This case carries a robot's forearm on the elbow and encloses the wrist drives' gears. Datum: rear face on the forearm's axis; y sideways, z up.

- Elbow: M10 threads at (±45, ±95), (141, ±45), (-92, 50); 8 mm pins at (-92, 0), (143, 0).
- Motors, same face, at (0, 0) and (81.8, ±41): 70 mm pilots, up to 15 mm long, four M5 on 90 mm.
- Front face, 87 mm forward: reducer with 140 mm pilot, twelve M8 on 159 mm, 6 mm pin below the axis.
- Gears: 135 mm on the axis, 54 mm on the lower motor, 63 mm on the upper.
- Stop buffer: face at y = -150, 48 mm forward, z = -72. Its spigot, 24 x 23 mm, takes 14 kN across it; M10 screw.
- Bending from the forearm: 1,900 N m peak at its bearings, 2,200 N m at the rear face.
- Grease-filled, with the outlet beyond the reducer, in the forearm's bearing housing; light, as the arm lifts it; 800 a year.

Everything here hangs on the arm, so I use aluminium. A cored A356 sand casting suits 800 a year and gives the gear room, motor seats and buffer lug in one piece.

The front is a round nose, 176 mm across, bored 140 mm for the reducer; the large wheel enters the same way. A hump on one side houses both pinions, which come in from behind through the motors' 70 mm bores. These are 17 mm deep, enough for the longest pilot.

The bending pulls the upper or lower pair of M10 screws with 2,200 / (2 x 0.19) = 5.8 kN each. Their heads bear on 23 mm of metal, in notches that leave room for a key.

The buffer's lug widens from 48 mm across at its face to 68 mm at its root. Its spigot bears on the bore with 14,000 / (24 x 23) = 25 MPa on average, so the M10 screw takes no shear and only keeps the buffer from tipping out. An M6 thread takes the grease nipple.

The part in build123d (millimetres):

```python
"""Gear case. The origin is on the elbow joint's axis, 125 mm behind the rear face and 105 mm below the forearm's axis; x points to the rear, y sideways, z up."""

import functools
import math
from typing import NamedTuple
from build123d import *

class Reducer(NamedTuple):
    """A bought cycloidal reducer. Heights count from the face that its case is bolted to."""
    label: str
    name: str
    ratio: float
    pilot: tuple        # diameter, depth
    flange: tuple       # diameter, height
    body: tuple         # diameter, height
    carrier: tuple      # diameter, from, to
    rim: tuple          # diameter, from, to
    case_bolts: tuple   # circle, thread, count, length
    out_bolts: tuple    # circle, thread, count, length
    shaft: tuple        # diameter, bore, shoulder, end of the input
    key: tuple          # width, length
    grams: tuple        # case, output, input
    dowels: tuple       # diameter, angle on the case's bolt circle, and circle, count and angle on the output
    mark: float = None  # the angle of the case's zero groove
    outlet: tuple = ()  # the angle and height of its grease outlet


class Motor(NamedTuple):
    """A bought AC servo motor with brake and absolute encoder. Lengths count from its flange face."""
    label: str
    name: str
    flange: tuple       # square, thickness
    pilot: tuple        # diameter, height
    bolts: tuple        # circle, thread, length
    body: tuple         # across flats, end of the stator, end of the brake
    cap: tuple          # diameter, end
    shaft: tuple        # diameter, shoulder, end, end thread
    key: tuple          # width, length
    plug: tuple         # diameter, the way its cable leaves
    grams: tuple        # stator, rotor, brake, encoder


class Gear(NamedTuple):
    module: float
    teeth: int
    width: float
    bore: float
    key: float
    hub: tuple = ()     # a pinion's hub diameter and whole length; a wheel's lightening holes: circle, diameter, count


class Holes(NamedTuple):
    """Like holes in one face. The plane's normal points out of the metal."""
    plane: Plane
    spots: list
    d: float
    depth: float
    kind: str = "drill"     # drill, point (it ends in the drill's cone), flat (flat bottom), ream, tap (blind) or nut (tapped through)
    through: float = 0      # how far a port's tap drill goes on
    fine: float = 0         # the pitch of a fine thread

    @property
    def pitch(self):
        return self.fine or PITCH[self.d]

    @property
    def core(self):
        return self.d - self.fine if self.fine else TAP_DRILL[self.d]


class Bore(NamedTuple):
    """A stepped bore: (diameter, from, to) below the plane, each step with a lead-in."""
    plane: Plane
    steps: list


def polar(radius, angle):
    return radius * math.cos(math.radians(angle)), radius * math.sin(math.radians(angle))


def ring(circle, count, start=0.0):
    return [polar(circle / 2, start + 360 * k / count) for k in range(count)]


def corners(x, y, about=(0, 0)):
    return [(about[0] + i * x, about[1] + j * y) for i, j in ((1, 1), (-1, 1), (-1, -1), (1, -1))]


def facing(way, origin):
    """A plane whose normal is the named axis."""
    normal = [{"+": 1, "-": -1}[way[0]] * (axis == way[1]) for axis in "XYZ"]
    return Plane(origin, x_dir=(0, 1, 0) if way[1] == "X" else (1, 0, 0), z_dir=normal)


def distance(pinion, wheel):
    return pinion.module * (pinion.teeth + wheel.teeth) / 2


ELBOW_OFFSET = 105
DRAFT = 1.5
LEAD_IN = 0.5
SNUG = 0.01                     # a bearing's ring is this much tighter than its seat (k5, K7)
END_PLAY = 0.5                  # a shaft's second bearing finds its own place: its outer ring is a push or sliding fit, and stands this far from the shoulder
RELIEF = 1
SPOT_FACE = 2
PITCH = {3: 0.5, 4: 0.7, 5: 0.8, 6: 1.0, 8: 1.25, 10: 1.5, 12: 1.75, 16: 2.0, 20: 2.5}
TAP_DRILL = {3: 2.5, 4: 3.3, 5: 4.2, 6: 5.0, 8: 6.8, 10: 8.5, 12: 10.2, 16: 14.0}
CLEARANCE = {3: 3.4, 4: 4.5, 5: 5.5, 6: 6.6, 8: 9, 10: 11, 12: 13.5, 16: 17.5, 20: 24}
DOWELS = {8: ("Diamond pin", 20), 6: ("Small diamond pin", 12)}     # what clocks a piece on its spigot, by diameter: piece, length
BEARINGS = {"6818": (90, 115, 13), "6814": (70, 90, 10), "6808": (40, 52, 7), "6906": (30, 47, 9), "6201": (12, 32, 10), "6801": (12, 21, 5)}
ELBOW_REDUCER = Reducer("Elbow reducer", "hollow cycloidal reducer 37:1, 980 N m, 2450 N m at start and stop, tilting moment 2450 N m", 37, (210, 22), (258, 20), (210, 32), (176, -8, 65), (218, 33, 58),
                        (236, 10, 16, 40), (125, 12, 8, 35), (70, 59, -37, -68), (6, 16), (7500, 13000, 700), (8, 146.25, (125, 1, 22.5)), 270, (101.25, 12))
ROLL_REDUCER = Reducer("Roll reducer", "hollow cycloidal reducer 31:1 without main bearings, 265 N m, 660 N m at start and stop", 31, (140, 22), (174, 14), (134, 17), (116, -18, 11), (104, 11, 14),
                       (159, 8, 12, 40), (67, 8, 10, 75), (50, 40, -25, -40), (6, 10), (1700, 1900, 250), (6, 90, (67, 1, 0)))
FLANGE_REDUCER = Reducer("Flange reducer", "cycloidal reducer 80:1, 200 N m, 500 N m at start and stop, tilting moment 600 N m", 80, (104, 26), (136, 14), (), (84, -24, 20), (),
                         (120, 6, 8, 20), (50, 6, 10, 16), (12, 0, -33, -49), (), (1400, 1600, 60), (6, 180, (72, 2, 0)), 0)
ELBOW_MOTOR = Motor("Elbow motor", "AC servo motor 200 V 2.5 kW 12 N m 3000 rpm, IP65, with shaft seal, 16 N m 90 V brake and absolute encoder", (130, 14), (110, 5), (145, 8, 30), (122, 145, 195), (90, 230), (22, 12, 48, 10), (6, 28), (26, -1), (8000, 2400, 2000, 400))
WRIST_MOTOR = Motor("Wrist motor", "AC servo motor 200 V 1 kW 4 N m 3000 rpm, IP65, with shaft seal, 6 N m 90 V brake and absolute encoder", (80, 8), (70, 3), (90, 5, 16), (76, 120, 165), (64, 200), (19, 6, 35, 8), (6, 22), (20, 1), (2500, 700, 700, 250))
ELBOW_GEAR = Gear(2, 96, 18, 70, 6, (128, 25, 8))
ROLL_GEAR = Gear(1.5, 88, 11, 50, 6)
ELBOW_PINION = Gear(2, 24, 20, 22, 6, (38, 50))
ROLL_PINION = Gear(1.5, 34, 13, 19, 6, (34, 57))
ELBOW_SEAL = (55, 72, 8)
ELBOW_STACK = (57, 69, 81)
PANEL_EDGE = 16
ELBOW_SEAT = facing("-Y", (0, -118, 0))
ELBOW_MOTOR_ANGLE, ELBOW_MOTOR_FACE = -22, 98
CASING_FRONT = -125
CASING_ROOF = 215
CASING_FLOOR = -149
CASING_WALL = 8
RIM_ANGLE = 30
RIM = (420, 368, 18)
ROOF_ROUND = 42
RIM_FACE = Plane((57, 77, (CASING_ROOF + CASING_FLOOR) / 2), x_dir=(*polar(1, 180 - RIM_ANGLE), 0), z_dir=(*polar(1, 90 - RIM_ANGLE), 0))
UNDERSIDE = Plane(RIM_FACE.from_local_coords((0, 2 - RIM[1] / 2)), x_dir=RIM_FACE.x_dir, z_dir=Vector(0, 0, -1) - RIM_FACE.z_dir * math.tan(math.radians(1)))
SERVICE_BOX, SERVICE_SCREW = (-177, -62, 122, -6), (-145, -45)      # front, left, right, top; the screw in its left side
TOOL_FACE, TOOL_PANEL = facing("-X", (SERVICE_BOX[0], 30, -75)), (156, 108)
HARNESS_SEAT, HARNESS_PLATE, HARNESS_BOSS = facing("+Y", (0, -22, 0)), (64, 110), 20
GEAR_CASE_FACE = facing("+X", (CASING_FRONT, 0, ELBOW_OFFSET))
ROLL_SEAT = facing("-X", (-212, 0, ELBOW_OFFSET))
WRIST_MOTOR_ANGLE, NOSE = 26.6, 176
GEAR_CASE_ROWS = [(0, -107, 157, 106, 45), (22, -104.5, 153, 104, 50), (44, -100, 139, 100, 63), (60, -93, 112, 92, 78), (71, -83, 86, 83, 81)]    # depth, left, right, half height, corner
GEAR_CASE_BOLTS, GEAR_CASE_GRIP = corners(45, 95) + [(141, 45), (141, -45), (-92, 50)], 23
GEAR_CASE_SCREW = (10, 45)
BUFFER_FACE = facing("-Y", (-173, -150, 33))
BUFFER_SPIGOT, BUFFER_SCREW = (24, 24, 10), (10, 50)    # its steel core stands in the lug, which takes the 14 kN of the elbow joint's peak torque: diameter, depth, height
ROLL_HOUSING = (144, 14, 74, 12)                        # diameter, from, to, thickness of its flange
ELBOW_PAD = facing("+Y", ELBOW_SEAT.from_local_coords((*polar(distance(ELBOW_PINION, ELBOW_GEAR), ELBOW_MOTOR_ANGLE), -ELBOW_MOTOR_FACE)))
ROLL_PAD, TILT_PAD = (facing("+X", GEAR_CASE_FACE.from_local_coords(polar(distance(ROLL_PINION, ROLL_GEAR), side * WRIST_MOTOR_ANGLE))) for side in (-1, 1))
WRIST_PADS = [ROLL_PAD, TILT_PAD, GEAR_CASE_FACE]
RIM_SCREWS = ([(x * (RIM[0] / 2 - ROOF_ROUND) / 2, y * (RIM[1] / 2 - 10)) for x in range(-2, 3) for y in (-1, 1)]
              + [(x * (RIM[0] / 2 - 10), y * (RIM[1] / 2 - ROOF_ROUND - 4) / 2) for x in (-1, 1) for y in range(-2, 3)])
GEAR_CASE_HEADS = [(y, -z) for y, z in GEAR_CASE_BOLTS]      # as seen from the front
HARNESS_SCREWS = [(0, side * (HARNESS_PLATE[1] - HARNESS_BOSS) / 2) for side in (-1, 1)]


def bolt_circle(bolts, half_step=True):
    return ring(bolts[0], bolts[2], 180 / bolts[2] * half_step)


def case_threads(seat, reducer):
    _, thread, _, length = reducer.case_bolts
    return Holes(seat, bolt_circle(reducer.case_bolts, reducer is not ELBOW_REDUCER), thread, length - case_grip(reducer) + 1.5 * PITCH[thread], "tap")


def case_grip(reducer):
    """Under the case screws' heads: those of the flange reducer are sunk, and those of the roll reducer hold the bearing housing too."""
    return reducer.flange[1] + {FLANGE_REDUCER: -6.5, ROLL_REDUCER: ROLL_HOUSING[3]}.get(reducer, 0)


def case_dowel(seat, reducer):
    d, angle, _ = reducer.dowels
    return Holes(seat, [polar(reducer.case_bolts[0] / 2, angle)], d, DOWELS[d][1] / 2 + 1, "ream")


def motor_threads(pad, motor, through=0):
    circle, thread, length = motor.bolts
    return Holes(pad, ring(circle, 4, 45), thread, through or length - motor.flange[1] + 1.5 * PITCH[thread], "nut" if through else "tap")


def joint_bore(seat, reducer, depth, bearing, seal, stack):
    """Reducer pilot, centre gear bearing, lip seal and the cable tube's way out."""
    outside, shoulder = BEARINGS[bearing][1], stack[0] + BEARINGS[bearing][2] + END_PLAY
    return Bore(seat, [(reducer.pilot[0], 0, depth), (outside - SNUG, stack[0] + 1, shoulder), (outside - 8, shoulder, stack[1]),
                       (seal[1], stack[1], stack[1] + seal[2]), (seal[0] + 4, stack[1] + seal[2], stack[2] + 1)])


def panel_screws(size, count=2):
    return [((k / (count - 1) - 0.5) * (size[0] - PANEL_EDGE), side * (size[1] - PANEL_EDGE) / 2) for k in range(count) for side in (-1, 1)]


CASING_CUTS = dict(
    elbow=joint_bore(ELBOW_SEAT, ELBOW_REDUCER, ELBOW_REDUCER.pilot[1] + RELIEF, "6814", ELBOW_SEAL, ELBOW_STACK),
    elbow_bolts=case_threads(ELBOW_SEAT, ELBOW_REDUCER),
    elbow_dowel=case_dowel(ELBOW_SEAT, ELBOW_REDUCER),
    motor=Bore(ELBOW_PAD, [(ELBOW_MOTOR.pilot[0], 0, 7)]),
    motor_bolts=motor_threads(ELBOW_PAD, ELBOW_MOTOR),
    gear_case=Holes(facing("-X", GEAR_CASE_FACE.origin), GEAR_CASE_HEADS, GEAR_CASE_SCREW[0], 23, "tap"),
    dowels=Holes(facing("-X", GEAR_CASE_FACE.origin), [(-92, 0), (143, 0)], 8, 12, "ream"),
    cover=Holes(RIM_FACE, RIM_SCREWS, 6, 13, "tap"),
    grease=Holes(UNDERSIDE, [(-28, -163)], 6, 8, "tap", through=47),
    service=Holes(facing("-Y", (0, SERVICE_BOX[1], 0)), [SERVICE_SCREW], 6, CASING_WALL, "nut"),
    harness=Holes(HARNESS_SEAT, HARNESS_SCREWS, 6, 10.5, "tap"),
    panel=Holes(TOOL_FACE, panel_screws(TOOL_PANEL), 6, 8.5, "tap"))
GEAR_CASE_CUTS = dict(
    nose=Bore(ROLL_SEAT, [(ROLL_REDUCER.pilot[0], 0, ROLL_GEAR.width / 2 - ROLL_REDUCER.shaft[2] + 0.5)]),
    nose_dowel=case_dowel(ROLL_SEAT, ROLL_REDUCER),
    nose_bolts=case_threads(ROLL_SEAT, ROLL_REDUCER)._replace(depth=17),
    **{f"{axis}_motor": Bore(pad, [(WRIST_MOTOR.pilot[0], 0, 17)]) for axis, pad in zip(("roll", "tilt", "flange"), WRIST_PADS)},
    **{f"{axis}_motor_bolts": motor_threads(pad, WRIST_MOTOR) for axis, pad in zip(("roll", "tilt", "flange"), WRIST_PADS)},
    bolts=Holes(GEAR_CASE_FACE, GEAR_CASE_BOLTS, CLEARANCE[GEAR_CASE_SCREW[0]], GEAR_CASE_GRIP),
    bolt_seats=Holes(facing("-X", GEAR_CASE_FACE.origin).offset(GEAR_CASE_GRIP + SPOT_FACE + 0.5), GEAR_CASE_HEADS, 19, SPOT_FACE + 0.5, "flat"),
    dowels=Holes(GEAR_CASE_FACE, CASING_CUTS["dowels"].spots, 8, 12, "ream"),
    grease=Holes(ROLL_SEAT.offset(-6), [(104, 0)], 6, 9, "nut"),
    buffer_seat=Bore(BUFFER_FACE, [(BUFFER_SPIGOT[0], 0, BUFFER_SPIGOT[1])]),
    buffer=Holes(BUFFER_FACE, [(0, 0)], BUFFER_SCREW[0], BUFFER_SCREW[1] - BUFFER_SPIGOT[2] + 3, "tap"))


def outline(points, radius=0.0):
    """A polygon with round corners; a third number in a point is that corner's own radius."""
    flat = [tuple(p[:2]) for p in points]
    if sum(a[0] * b[1] - a[1] * b[0] for a, b in zip(flat, flat[1:] + flat[:1])) < 0:
        flat.reverse()
    with BuildSketch() as sketch:
        Polygon(*flat, align=None)
        for p in points:
            if corner := p[2] if len(p) > 2 else radius:
                fillet(sketch.vertices().sort_by_distance((p[0], p[1], 0))[0], corner)
    return sketch.sketch


def plate(width, height, radius=0.0, about=(0, 0)):
    return outline(corners(width / 2, height / 2, about), radius)


def discs(d, spots=((0, 0),)):
    with BuildSketch() as sketch:
        with Locations(*spots):
            Circle(d / 2)
    return sketch.sketch


def mirrored(half):
    """A whole outline from its half on the +y side."""
    return half + [(p[0], -p[1], *p[2:]) for p in reversed(half)]


def prism(sketch, z0, z1, plane=Plane.XY, mode=Mode.ADD):
    extrude(plane.offset(z0) * sketch, z1 - z0, dir=plane.z_dir, mode=mode)


def turn(profile, plane=Plane.XY, mode=Mode.ADD):
    """Revolves points (radius, height) about the plane's normal."""
    revolve(plane.location * Plane.XZ.location * outline(profile), Axis(plane.origin, plane.z_dir), mode=mode)


def lump(sketch, z0, z1, plane=Plane.XY, edge=0.0, draft=DRAFT):
    """A cast shape that narrows from z0 to z1, with a round edge at z1."""
    with BuildPart() as part:
        extrude(sketch, abs(z1 - z0), taper=draft)
        if edge:
            fillet(part.edges().group_by(Axis.Z)[-1], edge)
    shape = part.part if z1 > z0 else part.part.mirror(Plane.XY)
    return plane.offset(z0).location * shape


def machine(*cuts):
    """Takes bores and holes out of the piece in hand."""
    tools = []
    for cut in cuts:
        if isinstance(cut, Bore):
            profile = [(0, -cut.steps[0][1])]
            for d, top, bottom in cut.steps:
                profile += [(d / 2 + LEAD_IN, profile[-1][1])] * (profile[-1][1] != -top) + [(d / 2 + LEAD_IN, -top), (d / 2, -top - LEAD_IN), (d / 2, -bottom)]
            profile += [(0, -cut.steps[-1][2])]
        else:
            pilot, end = (cut.core, cut.through or cut.depth + 2 * cut.pitch) if cut.kind == "tap" else (0, cut.depth)
            profile = [(0, 0), (cut.d / 2, 0), (cut.d / 2, -cut.depth), *[(pilot / 2, -cut.depth), (pilot / 2, -end)] * bool(pilot), (0, -end - 0.3 * cut.d * (cut.kind == "point"))]
        with BuildPart() as tool:
            turn(profile)
        tools += [cut.plane.location * Pos(*spot) * tool.solid() for spot in getattr(cut, "spots", [(0, 0)])]
    add(tools, mode=Mode.SUBTRACT)


GEAR_CASE_DEPTH = CASING_FRONT - ROLL_SEAT.origin.X


def pinion_hump(inset):
    y, z = polar(distance(ROLL_PINION, ROLL_GEAR), WRIST_MOTOR_ANGLE)
    return outline(mirrored([(10 + 2 * inset, z + 43 - inset, 6), (y + 44 - inset, z + 43 - inset, 42 - inset)]))


@functools.cache
def gear_case_outside():
    with BuildPart() as case:
        loft([GEAR_CASE_FACE.offset(-depth) * plate(right - left, 2 * half, corner, ((left + right) / 2, 0)) for depth, left, right, half, corner in GEAR_CASE_ROWS])
        turn([(0, 0), (NOSE / 2, 0), (NOSE / 2 + 1.5, -70), (0, -70)], ROLL_SEAT)
        add(lump(pinion_hump(0), -10, 6 - GEAR_CASE_DEPTH, GEAR_CASE_FACE, edge=8))
        # Lug for the stop buffer
        loft([BUFFER_FACE.offset(-depth) * plate(2 * r, 2 * r, r - 2, (shift, rise)) for depth, r, shift, rise in ((0, 24, 0, 0), (36, 26, 0, 0), (100, 34, 12, 12))], ruled=True)
        for y, z in GEAR_CASE_BOLTS:
            notch = plate(62, 22, 10, (y + math.copysign(20, y), z)) if abs(y) > abs(z) else plate(22, 62, 10, (y, z + math.copysign(20, z)))
            add(lump(notch, 0, -66, GEAR_CASE_FACE.offset(-GEAR_CASE_GRIP - SPOT_FACE), draft=-1), mode=Mode.SUBTRACT)
    return case.part


@functools.cache
def gear_case_room(stock=0.0):
    radius = ROLL_REDUCER.pilot[0] / 2 - stock
    with BuildPart() as room:
        turn([(0, 0), (radius, 0), (radius, -20), (radius + 5, -26), (radius + 7, 16 - GEAR_CASE_DEPTH, 4), (0, 16 - GEAR_CASE_DEPTH)], ROLL_SEAT)
        add(lump(pinion_hump(6.5), -16, 14 - GEAR_CASE_DEPTH, GEAR_CASE_FACE, draft=1))
        for pad in WRIST_PADS:
            prism(discs(WRIST_MOTOR.pilot[0] - 2 * stock), -17, 0, pad)
    return room.part


with BuildPart() as case:
    add(gear_case_outside())
    add(gear_case_room(3), mode=Mode.SUBTRACT)
    machine(*GEAR_CASE_CUTS.values())

result = case.part
```
